Each end of a trunking cover has a trough that needs a solid anchor for screws. Datum: the middle of the trough's floor, 12.5 mm in from the cover's end. The trough is 124 mm wide and 25 mm deep, but its lips turn inward over the top 2.5 mm and leave 120 mm there. The part slides in from the end.

Three sets of M6 screws meet in it. Two come up through the floor at ±52 mm and reach 10 mm in. Two come down from a joint cover on the same centres and need 12 mm of thread. Two come in from the end at ±26 mm, 12.5 mm above the floor, and hold an earthed plate that must seat flat on the end face, flush with the cover's end. The part belongs to the earth path, and the cover it bears on is painted. 4,000 a year.

It is a block of 122 x 25 x 25 mm, sawn from 6061-T6 bar, which holds an M6 thread well, then milled, drilled and tapped. It stays bare, as it carries earth current to the plate. That is only half of the contact: paint on the trough's floor would run on under the block and could cut it off from earth. The cover's designer is therefore asked to have the floor masked before painting, across its full width and over the last 27 mm at each end. That is 2 mm more than the block covers, so that it can't ride on the edge of the paint; a bead of sealant behind the block covers the strip left over. The block is screwed down on the bare metal with contact grease.

The 25 mm height fills the trough to the lips' tips, and the 25 mm width brings the end face flush with the cover. The length leaves 1 mm at each side for sliding in. Notches 2 mm wide and 3.5 mm deep along the top edges clear the turned-in lips by 1 mm.

The upright threads at ±52 go right through, so one tapped hole serves both directions: 10 mm for the floor screw and 15 mm left for the joint cover's. The end threads at ±26 also go through. They stand far enough from the upright ones not to cross them, and through holes are easier to tap and clean.

CAD program (build123d, mm):

```python
"""End block. Bears on the cover at z = 0. The outer halves of its upright threads take the joint cover's screws."""

from build123d import *

BLOCK_L, BLOCK_W, BLOCK_H = 122, 25, 25
NOTCH_W, NOTCH_H = 2, 3.5
SCREW_D = 6
HOLE_X = 52
PLATE_SCREW_X = 26
ON_BASE = (Align.CENTER, Align.CENTER, Align.MIN)

# Must stay bare, and so must the cover's floor under it: earth current passes between them
with BuildPart() as block:
    Box(BLOCK_L, BLOCK_W, BLOCK_H, align=ON_BASE)
    with Locations((0, 0, BLOCK_H - NOTCH_H)), GridLocations(BLOCK_L - NOTCH_W, 0, 2, 1):
        Box(NOTCH_W, BLOCK_W, NOTCH_H, align=ON_BASE, mode=Mode.SUBTRACT)
    with GridLocations(2 * HOLE_X, 0, 2, 1):
        Hole(SCREW_D / 2)
    with Locations(Plane.XZ * Pos(0, BLOCK_H / 2)), GridLocations(2 * PLATE_SCREW_X, 0, 2, 1):
        Hole(SCREW_D / 2)

result = block.part
```
